We need the floor that carries batteries and camera in a drone's pod. x is sideways, y forward; the floor's mid-plane is the datum height.

- Ends: bulkheads with faces at y = 34 and 476, each with two slots 24.2 x 4.2 mm at x = 35 either side. The tabs of the tray behind fill the rear bulkhead's slots up to y = 31.9. Between them it passes a 138 mm wide opening and rests on a sill at y = 123 to 129.
- Two packs side by side, 132 x 195 mm and 3.5 kg, from y = 38 to 233. Two straps, 20 x 1.2 mm, go round packs and floor at y = 150 and 190. A stop with two 24 x 4 mm tabs stands at y = 239, x = 35 either side.
- Camera: 1 kg on four M4 studs, 120 x 84 mm apart, centred on y = 402, looking down past a 58 mm lens.
- Two M4 countersunk screws at y = 60 and 80 hold the landing leg from above; packs slide over them.
- A 3 mm former's ears stand at both edges at y = 348.

A hard landing puts about 200 N on the battery end. 150 a year.

The floor is long and flat, and full of openings that have to agree with each other. I cut it by laser from 4 mm plywood, and countersink the leg's two holes afterwards so that the heads lie flush under the packs.

- It is 136 mm wide: 2 mm more than the packs on each side, and 1 mm clear of the opening. Notches 2 mm deep let the straps pass close to the packs.
- Tabs 24 mm wide at both ends enter the bulkheads' slots and square the frame up for bonding.
- Six large windows save mass. Under the packs' front part they leave a 14 mm spine and 11 mm edges, 9 mm at the straps. Near the leg's screws the spine is 42 mm wide.
- The camera looks through an opening of 96 x 96 mm with 20 mm corners, which leaves wood round the four 4.5 mm stud holes.
- Edge notches 3 mm deep at y = 348 take the former's ears with 0.4 mm of play on each side.

The part in build123d (millimetres):

```python
"""Battery tray."""

from build123d import *

SUB = Mode.SUBTRACT
GLUE = 0.1  # bond line
PLY = 4
THIN_PLY = 3
NOSE_Y = 480
MAIN_FRAME_Y = 32
FLOOR_W = 136
TAB = 24
TAB_PITCH = 70
LEG_SCREWS = (80, 60)
BATTERY = (66, 195, 64)
STRAP = (20, 1.2)
STRAP_YS = (150, 190)
BUMPER = (4, 10)
BATTERY_PLAY = 4
CAMERA_Y = 402
BUFFERS = (120, 84)
FORMER_Y = 348
FORMER_NOTCH = 3
FORMER_PLAY = 0.4


def window(x, y, width, height, radius=0, mode=SUB):
    with Locations((x, y)):
        RectangleRounded(width, height, radius, mode=mode) if radius else Rectangle(width, height, mode=mode)


def holes(d, *places):
    with Locations(*places):
        Circle(d / 2, mode=SUB)


def corners(width, length, x=0, y=0):
    return [(x + i * width / 2, y + j * length / 2) for j in (-1, 1) for i in (-1, 1)]


def plate(sketch, thickness):
    with BuildPart() as piece:
        extrude(sketch, thickness / 2, dir=(0, 0, 1), both=True)
    return piece.part


BATTERY_Y = MAIN_FRAME_Y + PLY / 2 + BUMPER[0] + BATTERY[1] / 2
STOP_Y = BATTERY_Y + BATTERY[1] / 2 + BATTERY_PLAY + PLY / 2


def tab_slots(z):
    for side in (-1, 1):
        window(side * TAB_PITCH / 2, z, TAB + 2 * GLUE, PLY + 2 * GLUE)


def tabs(y0, y1):
    for side in (-1, 1):
        window(side * TAB_PITCH / 2, (y0 + y1) / 2, TAB, abs(y1 - y0), mode=Mode.ADD)


rear, front = MAIN_FRAME_Y + PLY / 2 + GLUE, NOSE_Y - PLY - GLUE
with BuildSketch() as tray:
    window(0, (rear + front) / 2, FLOOR_W, front - rear, mode=Mode.ADD)
    tabs(MAIN_FRAME_Y + GLUE, rear)
    tabs(front, NOSE_Y)
    tab_slots(STOP_Y)
    for side in (-1, 1):
        for y in STRAP_YS:
            window(side * FLOOR_W / 2, y, FLOOR_W - 2 * BATTERY[0], STRAP[0] + 2)
        window(side * FLOOR_W / 2, FORMER_Y, 2 * FORMER_NOTCH, THIN_PLY + 2 * FORMER_PLAY)
        window(side * 39, 81, 36, 76, 10)
        for y, length in ((182, 96), (299, 102)):
            window(side * 32, y, 50, length, 10)
    window(0, CAMERA_Y + 5, BUFFERS[0] - 24, 96, 20)
    holes(4.5, *corners(*BUFFERS, 0, CAMERA_Y), *[(0, y) for y in LEG_SCREWS])
with BuildPart() as floor:
    add(plate(tray.sketch, PLY))
    with Locations(*[(0, y, PLY / 2) for y in LEG_SCREWS]):
        CounterSinkHole(4.5 / 2, 9 / 2, counter_sink_angle=90)

result = floor.part
```
